- Job: the floor of the open slot through which a robot's safety scanner looks out. It closes the gap between skirt and frame round the front end.
- Datum: floor, midway between the driven wheels; front at -y.
- It lies on brackets at 94 mm height, with M4 threads at (±204, -645), (±284, -640), (±444, -375) and (±439, -150).
- Outer edge: flush with the skirt, which runs at about x = ±463 and y = -662, with 70 mm corners and a step back to y = -642 between x = ±155. From x = ±179 outward its front sweeps back 3 degrees, and from y = -495 to the wheels its sides draw in 1.3 degrees.
- Inside: frame wall at y = -568 out to x = ±350; side walls at x = ±398.
- Casters swivel at (±335, -450) and sweep a 76 mm radius at this height. Their suspension lifts them by up to 10 mm, which widens the sweep to about 88 mm.
- Wheels begin at y = -100.
- The scanner's body ends at 102 mm and its beam is at 120 mm. Stray reflections are unwelcome.
- 100 a year.

Only 8 mm lies between the brackets and the scanner's body, so this wants to be a flat plate with nothing standing on it. I use 4 mm black ABS, whose top is then at 98 mm. Black returns little of the scanner's light. At 100 a year it is routed from sheet, with no mould; a laser would melt the edges of ABS and give off poisonous fumes.

The plan is a U that runs from one wheel round the front to the other, ending 5 mm short of the tyres. The outer edge stays 0.5 mm inside the skirt's line, and the inner edge 1 mm off the frame walls.

Round each caster I cut a 90 mm radius, 2 mm more than the sweep with the suspension fully up. That leaves about 36 mm of plate beside the skirt at the narrowest place.

The eight M4 screws are countersunk to keep the top clear. The heads take 2.5 mm of the thickness; a 2 mm sheet could not hold them.

The part in CadQuery (millimetres):

```python
"""Front liner. x and y are the brief's; z = 0 is the plate's underside, 94 mm above the floor."""

import math
import cadquery as cq

HALF_W, HALF_L, CORNER_R = 463, 662, 70
SEAM_Y = 495
NOTCH_Y, NOTCH_X = 642, (155, 179)  # recess in the front skirt: its floor, and the two ends of each flank
SKIRT_T = 2
SKIRT_SWEEP = 3
LINER_T = 4
SKIRT_WAIST = 1.3
ARCH_R = 107
BULKHEAD_X = 350
BULKHEAD_Y = 568
WALL_X = 398
CASTER_X = 335
CASTER_Y = 450
LINER_ROOM = 90
LUG_X = (205, 285)
LUG_Y = (150, 375)
LUG_TOP_HOLE = 14
CLEAR = {3: 3.4, 4: 4.5, 5: 5.5, 6: 6.6, 8: 9, 10: 11}
SIDES = (1, -1)
GAP = 0.5  # between the liner's edge and the skirt line


def tan(a):
    return math.tan(math.radians(a))


def both(points):
    """The points and their twins across x = 0."""
    return [(s * p[0], *p[1:]) for s in SIDES for p in points]


def round_trip(half):
    """An outline that is symmetric about x = 0, from its right half."""
    return [*half, *((-p[0], *p[1:]) for p in reversed(half))]


def inset(points, d):
    """The corners of an anticlockwise outline, with every side moved in by d."""
    at, corners = [cq.Vector(*p) for p in points], []
    for k, p in enumerate(at):
        before, after = (p - at[k - 1]).normalized(), (at[(k + 1) % len(at)] - p).normalized()
        corner = p + (after - before) * (d / before.cross(after).z)
        corners.append((corner.x, corner.y))
    return corners


SKIRT_R = 2 * SKIRT_T
SKIRT_END = ARCH_R - 2
WAIST_END = (HALF_W - (SEAM_Y - SKIRT_END) * tan(SKIRT_WAIST), -SKIRT_END)


def on_sweep(x):
    """The point at x on the swept part of an end skirt."""
    return (x, -HALF_L + (abs(x) - NOTCH_X[1]) * tan(SKIRT_SWEEP))


FRONT_LINE = [(NOTCH_X[0], -NOTCH_Y), (NOTCH_X[1], -HALF_L), on_sweep(HALF_W)]
SIDE_RUN = cq.Location((HALF_W, -SEAM_Y, 0), (0, 0, 1), 90 + SKIRT_WAIST)  # at the seam, x along the side skirt, y inward

# the lugs on the right half
LUGS = [
    *(cq.Location((*on_sweep(x), 0), (0, 0, 1), SKIRT_SWEEP) * cq.Location((0, SKIRT_T, 0)) for x in LUG_X),
    *(SIDE_RUN * cq.Location((SEAM_Y - y, SKIRT_T, 0)) for y in LUG_Y),
]


def lug_holes(reach):
    return both([(lug * cq.Location((0, reach, 0))).toTuple()[0][:2] for lug in LUGS])


plate = (
    cq.Workplane("XY")
    .polyline(inset(round_trip([*FRONT_LINE, (HALF_W, -SEAM_Y), WAIST_END]), GAP))
    .close()
    .extrude(LINER_T)
)

# notch floor, notch mouth and outer corners
plate = plate.edges("|Z").filter(lambda e: abs(e.Center().x) < 165).fillet(SKIRT_R + GAP)
plate = plate.edges("|Z").filter(lambda e: 170 < abs(e.Center().x) < 190).fillet(SKIRT_R + SKIRT_T - GAP)
plate = plate.edges("|Z").filter(lambda e: abs(e.Center().x) > 400 and e.Center().y < -600).fillet(CORNER_R - GAP)

bay = (
    cq.Workplane("XY")
    .polyline(round_trip([(BULKHEAD_X, -BULKHEAD_Y - 1), (WALL_X + 1, -SEAM_Y - 25), (WALL_X + 1, 0)]))
    .close()
    .extrude(LINER_T)
    .edges("|Z")
    .filter(lambda e: e.Center().y < -SEAM_Y)
    .fillet(5)
)
casters = cq.Workplane("XY").pushPoints(both([(CASTER_X, -CASTER_Y)])).circle(LINER_ROOM).extrude(LINER_T)
plate = plate.cut(bay).cut(casters)

# countersunk for ISO 10642 heads
plate = (
    plate.faces(">Z")
    .workplane(origin=(0, 0, LINER_T))
    .pushPoints(lug_holes(LUG_TOP_HOLE))
    .cskHole(CLEAR[4], 2 * 1.12 * 4, 90)
)

result = plate
```
